We need the gear-side cover of a micro steering servo. It also mounts the servo and bears its output shaft. X is from mid-case, Z from the base, in mm.

- Joint: Z 16, on a 22.6 x 11.8 case with a 20.7 x 9.9 spigot, 0.6 high, cut to radius 1.34 round the case screws.
- Chassis plate: touches at Z 16; 2 mm screws at X ±13.9.
- Case screws: 1 mm thread-forming, X ±10.1, Y ±4.7, tips at Z 19.6.
- Output, X -5.55: wheels up to 10 across, top at Z 25.25; journal 4.92; horn from Z 27.1.
- Output's lug: radius 3.5 to 4.8, 30° wide, top at Z 26.05, pointing to -X at centre. Stop it after 95° each way.
- Gear pin, X 0.47: 1.2 across, tip at Z 26.4. Its wheels are 9.8 across up to Z 21, then a 3.7 pinion to Z 25.25.

Stall is 0.171 N m; side load on the journal is up to 62 N. 500,000 a year. Our presses fill walls under 1 mm only with free-flowing resin.

Wheels 10 mm across in a 12 mm case leave little wall. Reliefs of 5.2 mm radius keep 0.8 mm beside them and 0.65 at the output end, and the turret has about 0.75 mm. That calls for a resin that fills thin walls and stays stiff, so I mould it in PA6-GF30.

The turret's roof is 0.8 mm thick, too short a bearing alone. A bush inside makes the 5 mm bore 1.7 mm long, and its end takes the wheel's thrust. After the 0.3 mm lead-in, 62 N gives 62 / (5 × 1.4) = 9 MPa.

Two 22° sectors in the ceiling stop the lug. Beside them a boss with a 1.22 mm hole steadies the pin. A small disc on the lobe brings the skin over that hole from 0.45 to 0.65 mm.

The 0.85 mm pilot holes give the screws about 3 mm of full thread. Bush, stops, boss and pilots all open downward, so one core forms them. The tabs are 2 mm thick.

The part in build123d (millimetres):

```python
"""Top cover."""

import math
from collections import namedtuple
from build123d import *

LENGTH = 22.8
WIDTH = 12
TOP_SEAM = 16
ROOF = 22.9
TURRET_TOP = 27
DRAFT, EDGE_R, COVER_CORNER_R, BLEND_R, BREAK = 0.5, 0.25, 0.6, 0.3, 0.15
TURRET_D, LOBE_D, BEVEL = 11.5, 5.9, 1
DISC_D, DISC_H = 2.4, 0.2
FIELD_X, FIELD_L, FIELD_W, FIELD_DEPTH = 6.85, 6.5, 10.3, 0.15
DIMPLE_D, DIMPLE_DEPTH, PIP_D = 2.2, 0.2, 0.8
TAB_SPAN, TAB_T, HOLE_PITCH, HOLE_D, SLOT_W = 32.5, 2, 27.8, 2.2, 1
Stage = namedtuple("Stage", "module pinion wheel centres shift pinion_d wheel_d")
STAGES = [
    Stage(0.2, 8, 48, 5.6, 0.65, 2.19, 9.8),
    Stage(0.2, 11, 49, 6, 0.6, 2.8, 9.98),
    Stage(0.25, 12, 36, 6, 0.45, 3.62, 9.28),
    Stage(0.35, 8, 26, 6, 0.3, 3.71, 9.62),
]
CENTRE_PLAY = 0.02
OUTPUT_X = -5.55
PIN_X = OUTPUT_X + STAGES[3].centres + CENTRE_PLAY
SEAT_PLAY = 0.02
END_PLAY = 0.15  # of each stack of two gears
PASSING = 0.2
LEAD_IN = 0.3
ROOT_R = 0.25
WALL = 1
THIN_WALL = 0.8
ROOM_L, ROOM_W = LENGTH - 2 * WALL, WIDTH - 2 * WALL
SPIGOT_H = 0.6
DECK = TOP_SEAM + SPIGOT_H
CEILING, TURRET_CEILING = 21.8, TURRET_TOP - THIN_WALL
RELIEF_D, TURRET_BORE, LOBE_BORE, BEARING_D, BUSH_D = 10.4, 10, 4.3, 5, 6.6
BOSS_D = 2.6
PIN_D = 1.2
PIN_L = 12
PIN_FOOT = 14.4
PIN_HEADROOM = 0.15
PIN_BOSS_D = 2.6
SCREW_INSET = 1.3
PILOT_D = 0.85
PILOT_DEPTH = 5.6
SCREWS = [(i * (LENGTH / 2 - SCREW_INSET), j * (WIDTH / 2 - SCREW_INSET)) for i in (-1, 1) for j in (-1, 1)]
WHEEL_1_B, WHEEL_2_B, WHEEL_3_B, WHEEL_4_B, WHEEL_GAP = 0.8, 1.1, 1.8, 3.9, 0.25
GEAR_1_Z = DECK + PASSING
GEAR_2_Z = GEAR_1_Z + WHEEL_1_B + WHEEL_GAP
GEAR_3_Z = GEAR_2_Z + WHEEL_2_B + WHEEL_GAP
GEAR_2_TOP = GEAR_3_Z + WHEEL_3_B + WHEEL_GAP
BUSH_Z, STOP_Z = GEAR_2_TOP + WHEEL_4_B + END_PLAY, GEAR_2_TOP + WHEEL_4_B + WHEEL_GAP
TRAVEL = 90
OVERTRAVEL = 5
LUG_ANGLE = 30
STOP_ANGLE = 22
ON_BASE = (Align.CENTER, Align.CENTER, Align.MIN)


def up(z):
    """Sketch plane at height z that extrudes upward."""
    return Plane.XY.offset(z)


def down(z):
    """Sketch plane at height z that extrudes downward."""
    return Plane((0, 0, z), x_dir=(1, 0, 0), z_dir=(0, 0, -1))


def edges_at(part, z):
    return part.edges().filter_by(lambda e: abs(e.bounding_box().min.Z - z) < 1e-3 and abs(e.bounding_box().max.Z - z) < 1e-3)


def rim_at(part, z, d):
    """The circular edges of about diameter d at height z."""
    return edges_at(part, z).filter_by(GeomType.CIRCLE).filter_by(lambda e: abs(2 * e.radius - d) < 0.03)


def drafted(outline, z0, z1, angle=DRAFT, end_r=0.0):
    """A prism of the outline from z0 to z1, whose walls lean inward toward z1, where its edges may be rounded."""
    plane = up(z0) if z1 > z0 else down(z0)
    with BuildPart() as prism:
        with BuildSketch(plane):
            add(outline)
        extrude(amount=abs(z1 - z0))
        if angle:
            draft(prism.faces().filter_by(lambda f: abs(f.normal_at().Z) < 1e-3), plane, angle)
        if end_r:
            fillet(edges_at(prism, z1), end_r)
    return prism.part


def polar(r, degrees):
    return r * math.cos(math.radians(degrees)), r * math.sin(math.radians(degrees))


def sector(r0, r1, middle, angle):
    """A part of a ring about the origin."""
    turns = (middle - angle / 2, middle, middle + angle / 2)
    with BuildSketch() as sketch:
        with BuildLine():
            inner = ThreePointArc(*(polar(r0, a) for a in turns))
            outer = ThreePointArc(*(polar(r1, a) for a in turns))
            Line(inner @ 0, outer @ 0)
            Line(inner @ 1, outer @ 1)
        make_face()
    return sketch.sketch


def keyhole(big_d, small_d):
    """The turret's circle round the output, with the lobe's round the gear pin."""
    with BuildSketch() as sketch:
        with Locations((OUTPUT_X, 0)):
            Circle(big_d / 2)
        with Locations((PIN_X, 0)):
            Circle(small_d / 2)
        fillet(sketch.vertices().filter_by(lambda v: abs(v.Y) > 1), BLEND_R)
    return sketch.sketch


def room_outline(boss_d, shrink=0.0):
    """The case's inside, between the four screw bosses."""
    with BuildSketch() as sketch:
        Rectangle(ROOM_L - 2 * shrink, ROOM_W - 2 * shrink)
        with Locations(SCREWS):
            Circle(boss_d / 2 + shrink, mode=Mode.SUBTRACT)
        fillet(sketch.vertices(), 0.3)
    return sketch.sketch


def top_cover_skin():
    with BuildPart() as tabs:
        with BuildSketch(up(TOP_SEAM)):
            RectangleRounded(TAB_SPAN, WIDTH, COVER_CORNER_R)
        extrude(amount=TAB_T, taper=DRAFT)
        fillet(edges_at(tabs, TOP_SEAM + TAB_T), EDGE_R)
        for side in (-1, 1):
            with BuildSketch(down(TOP_SEAM + TAB_T)):
                with Locations((side * HOLE_PITCH / 2, 0)):
                    Circle(HOLE_D / 2)
                with Locations((side * TAB_SPAN / 2, 0)):
                    Rectangle(TAB_SPAN - HOLE_PITCH, SLOT_W)
            extrude(amount=TAB_T, taper=DRAFT, mode=Mode.SUBTRACT)
        fillet(rim_at(tabs, TOP_SEAM + TAB_T, HOLE_D), BREAK)

    # The tabs blend into the end walls
    with BuildPart() as blends:
        with BuildSketch(up(TOP_SEAM)):
            RectangleRounded(LENGTH, WIDTH, COVER_CORNER_R)
        extrude(amount=TAB_T + 2 * BLEND_R, taper=DRAFT)
        with Locations((0, 0, TOP_SEAM + TAB_T / 2)):
            Box(LENGTH + 4 * BLEND_R, WIDTH + 4 * BLEND_R, TAB_T / 2, align=ON_BASE)
        fillet(blends.faces().filter_by(Plane.XY).sort_by(Axis.Z)[-2].inner_wires()[0].edges(), BLEND_R)
        Box(TAB_SPAN, WIDTH - 2 * BLEND_R, 2 * ROOF, mode=Mode.INTERSECT)

    with BuildPart() as turret:
        add(drafted(keyhole(TURRET_D, LOBE_D), ROOF - 0.5, TURRET_TOP, end_r=EDGE_R))
        with Locations((PIN_X, 0, TURRET_TOP)):
            Cylinder(DISC_D / 2, DISC_H, align=ON_BASE)
        fillet(edges_at(turret, TURRET_TOP + DISC_H), DISC_H / 2)

    with BuildPart() as skin:
        with BuildSketch(up(TOP_SEAM)):
            RectangleRounded(LENGTH, WIDTH, COVER_CORNER_R)
        extrude(amount=ROOF - TOP_SEAM, taper=DRAFT)
        # Bevel at the motor end
        with BuildSketch(Plane.XZ):
            with Locations((LENGTH / 2, ROOF)):
                RegularPolygon(BEVEL, 4)
        extrude(amount=WIDTH, both=True, mode=Mode.SUBTRACT)
        fillet(skin.edges().filter_by(lambda e: e.bounding_box().min.Z > ROOF - BEVEL - EDGE_R), EDGE_R)
        add(tabs.part)
        add(blends.part)
        add(turret.part)
        # Label field, with a pip sunk in a dimple. The cavity forms the pip and the gate is at a tab's end
        with BuildSketch(down(ROOF)):
            with Locations((FIELD_X, 0)):
                RectangleRounded(FIELD_L, FIELD_W, 0.4)
        extrude(amount=FIELD_DEPTH, taper=20, mode=Mode.SUBTRACT)
        with Locations((FIELD_X, 0, ROOF - FIELD_DEPTH - DIMPLE_DEPTH)):
            Cone(DIMPLE_D / 2 - DIMPLE_DEPTH, DIMPLE_D / 2, DIMPLE_DEPTH, align=ON_BASE, mode=Mode.SUBTRACT)
            Cone(PIP_D / 2 + 0.1, PIP_D / 2, DIMPLE_DEPTH, align=ON_BASE)
    return skin.part


with BuildSketch() as relief:
    Circle(RELIEF_D / 2)

with BuildPart() as room:
    add(drafted(room_outline(BOSS_D), TOP_SEAM, CEILING, end_r=ROOT_R))
    # Reliefs for the wheels
    with Locations((OUTPUT_X, 0), (PIN_X, 0)):
        add(drafted(relief.sketch, TOP_SEAM, CEILING, end_r=ROOT_R / 2))
    add(drafted(keyhole(TURRET_BORE, LOBE_BORE), CEILING, TURRET_CEILING, end_r=ROOT_R))

with BuildPart() as cover:
    add(top_cover_skin())
    add(room.part, mode=Mode.SUBTRACT)
    # The bush lengthens the output's upper bearing, and its end is the thrust face
    with Locations((OUTPUT_X, 0, BUSH_Z)):
        Cylinder(BUSH_D / 2, TURRET_CEILING - BUSH_Z, align=ON_BASE)
    # Two stops for the output's lug, and the boss that steadies the gear pin
    stop_middle = 180 - TRAVEL - OVERTRAVEL - (LUG_ANGLE + STOP_ANGLE) / 2
    with BuildSketch(up(STOP_Z)):
        with Locations((OUTPUT_X, 0)):
            for side in (-1, 1):
                add(sector(BUSH_D / 2 - 0.2, TURRET_BORE / 2 + 0.2, side * stop_middle, STOP_ANGLE))
        with Locations((PIN_X, 0)):
            Circle(PIN_BOSS_D / 2)
    extrude(amount=TURRET_CEILING - STOP_Z)
    with Locations((PIN_X, 0, STOP_Z)):
        Cylinder((PIN_D + SEAT_PLAY) / 2, PIN_FOOT + PIN_L + PIN_HEADROOM - STOP_Z, align=ON_BASE, mode=Mode.SUBTRACT)
    with Locations((OUTPUT_X, 0, BUSH_Z)):
        Cylinder(BEARING_D / 2, TURRET_TOP - BUSH_Z, align=ON_BASE, mode=Mode.SUBTRACT)
    # Pilot holes for the case screws
    with Locations([(x, y, TOP_SEAM) for x, y in SCREWS]):
        Cylinder(PILOT_D / 2, PILOT_DEPTH, align=ON_BASE, mode=Mode.SUBTRACT)
    chamfer(rim_at(cover, STOP_Z, PIN_D + SEAT_PLAY) + rim_at(cover, BUSH_Z, BEARING_D) + rim_at(cover, TOP_SEAM, PILOT_D), LEAD_IN)

result = cover.part
```
